- Needed: 1,500 a year, to close the right side of a robot's lower arm over live 48 V wiring.
- Datum: shoulder axis 0/0, elbow axis 0/420 (mm), heights from the casting's rim.
- The rim's outline is a chain of arcs and tangents: radius 77 at 0/0, 110 at 0/246, 61 at 0/420, hollowed by 86 at 103/240.
- M4 threads in the rim's plane at 51/439, 34/339, 10/247, 39/122, 66/-23, -53/-47, -85/107, -103/257, -75/357 and -50/441.
- Inside, a plate's edge reaches 16 mm high at 7.5 mm from the outline, cut back to a radius of 9 mm round each of the ten threads, and its screw heads 20 mm high at 11 mm from it; a tied harness reaches 26 mm high along the middle.
- Two adhesive hose mounts, 19 mm square, need flat ground outside at -48/160 and -48/300.
- It is knocked by hands and racks, and comes off for service.

A shell 558 mm long with ten screw seats, made 1,500 times a year, is a job for injection moulding. Thermoforming would leave the seats to be added. PC-ABS of grade V0 takes knocks and does not feed a fire from the wiring.

The wall is 2.5 mm. From the rim the sides rise almost straight, drawing in 0.7 mm over the first 7, and then round over to a flat crown 35 mm high. The steep start clears the plate's edge. The crown leaves 32.5 mm inside, 6.5 more than the harness needs, so tie heads fit. It is also the flat ground for the hose mounts, and the slope gives the mould its draft.

Each screw sits in a notch 9.5 mm wide that opens to the side, with a 3 mm floor on the rim. The screws can then be short, and a driver reaches them straight. PC-ABS shrinks by about 0.6%, or 3 mm over the 488 mm between the end screws, so the mould is cut that much larger. The 4.8 mm holes give 0.4 mm of play each way, which takes the scatter in the shrinkage: 0.8 mm between the end screws, or 0.16%.

The part in build123d (millimetres):

```python
"""Arm cover, drawn where it sits on the arm: X and Z are the brief's two coordinates, the rim lies at Y = -113, and heights run toward -Y."""

import math
from collections import namedtuple
from functools import cache
from build123d import *

ARM_L = 420
DRAFT = 1.5
ARM_PLAN = [(0, 0, 77), (103, 240, -86), (0, ARM_L, 61), (0, 246, 110)]  # x, z, r; a negative radius is hollow
ARM_RIM = -113
ARM_CROWN = [(-2, 0), (7, 0.7), (15, 3), (22, 8), (28, 15), (32.5, 23), (35, 32)]  # the cover's height over the rim, and how far it has drawn in
Cover = namedtuple("Cover", "rim way wall m screws end")
SEAM = 0.3
NOTCH_FLOOR = 3
ARM_COVER = Cover(ARM_RIM, -1, 2.5, 4, [(51, 439, 20), (34, 339, -15), (10, 247, -5), (39, 122, 15), (66, -23, -20), (-53, -47, -140), (-85, 107, -170),
                                        (-103, 257, 175), (-75, 357, 165), (-50, 441, 155)], None)
COARSE = {3: 3.6, 4: 4.8}


def slope(degrees):
    return math.tan(math.radians(degrees))


def polar(r, degrees, about=(0, 0)):
    return about[0] + r * math.cos(math.radians(degrees)), about[1] + r * math.sin(math.radians(degrees))


def side(y):
    """The plane across a link at y: its x and y are the link's X and Z, and its normal points to the right."""
    return Plane.XZ.offset(-y)


def plan(circles, inset=0):
    """The face inside a chain of circles and their common tangents, counter-clockwise."""
    circles = [(Vector(x, y), r - inset) for x, y, r in circles]
    runs = []
    for (a, ra), (b, rb) in zip(circles, circles[1:] + circles[:1]):
        out = (b - a).normalized().rotate(Axis.Z, -math.degrees(math.acos((ra - rb) / (b - a).length)))
        runs.append((a + out * ra, b + out * rb))
    edges = []
    for (p, q), (s, _) in zip(runs, runs[1:] + runs[:1]):
        edges += [Edge.make_line(p, q), Edge.make_tangent_arc(q, q - p, s)]
    return Face(Wire(edges))


def rod(plane, d, start, end, at=(0, 0), draft=0):
    """A round feature on a plane, from start to end along its normal; d holds at the start, and narrows by the draft."""
    place = Plane(plane.from_local_coords((*at, start)), x_dir=plane.x_dir, z_dir=plane.z_dir * (1 if end > start else -1))
    length = abs(end - start)
    return Solid.make_cone(d / 2, d / 2 - length * slope(draft), length, place) if draft else Solid.make_cylinder(d / 2, length, place)


def prism(plane, circles, start, end, draft=0):
    """A plan raised from start to end along a plane's normal; it narrows by the draft."""
    low = plane.offset(start) * plan(circles)
    if draft:
        return Solid.make_loft([low.outer_wire(), (plane.offset(end) * plan(circles, abs(end - start) * slope(draft))).outer_wire()], ruled=True)
    return Solid.extrude(low, plane.z_dir * (end - start))


def post(d, y0, y1, at=(0, 0), draft=0):
    """A round feature across a link, at x, z."""
    return rod(side(0), d, -y0, -y1, at, draft)


def lug(d, y0, y1, at, toward, length, draft=0):
    """A post that runs on sideways, into a wall or out of it."""
    return prism(side(0), [(*at, d / 2), (*polar(length, toward, at), d / 2)], -y0, -y1, draft)


Y = Vector(0, 1, 0)


@cache
def arm_cover_form(inset=0):
    rise = [math.atan2(b[1] - a[1], b[0] - a[0]) for a, b in zip(ARM_CROWN, ARM_CROWN[2:])]
    with BuildPart() as form:
        loft([side(ARM_RIM - high + inset * math.sin(a)) * plan(ARM_PLAN, drawn + inset * math.cos(a)) for (high, drawn), a in zip(ARM_CROWN, [0, *rise, math.pi / 2])])
    return form.part


def cover_end(cover):
    at, way = map(Vector, cover.end)
    return Plane(at + way * 2.5 * SEAM + Y * cover.rim, z_dir=way + Y * cover.way * slope(0.6))


def notches(cover, wall=0):
    """The recess of each screw, open to the outside; with a wall, the boss round it."""
    floor = cover.rim + cover.way * (-1 if wall else NOTCH_FLOOR)
    return [lug(2 * cover.m + 1.5 + 2 * wall, floor, cover.rim + cover.way * 50, (x, z), toward, 20, -DRAFT) for x, z, toward in cover.screws]


def cover_holes(cover):
    return [post(COARSE[cover.m], cover.rim, cover.rim + cover.way * NOTCH_FLOOR, at[:2]) for at in cover.screws]


def cover_outside(form, cover):
    with BuildPart() as outside:
        add(form())
        split(bisect_by=side(cover.rim), keep=Keep.BOTTOM if cover.way > 0 else Keep.TOP)
        if cover.end:
            split(bisect_by=cover_end(cover))
        add(notches(cover), mode=Mode.SUBTRACT)
    return outside.part


def cover_inside(form, cover):
    with BuildPart() as inside:
        add(form(cover.wall))
        split(bisect_by=side(cover.rim - cover.way * 0.5), keep=Keep.BOTTOM if cover.way > 0 else Keep.TOP)
        add(notches(cover, 2), mode=Mode.SUBTRACT)
    return inside.part


form = arm_cover_form
cover = ARM_COVER

with BuildPart() as shell:
    add(cover_outside(form, cover))
    add(cover_inside(form, cover), mode=Mode.SUBTRACT)
    add(cover_holes(cover), mode=Mode.SUBTRACT)

result = shell.part
```
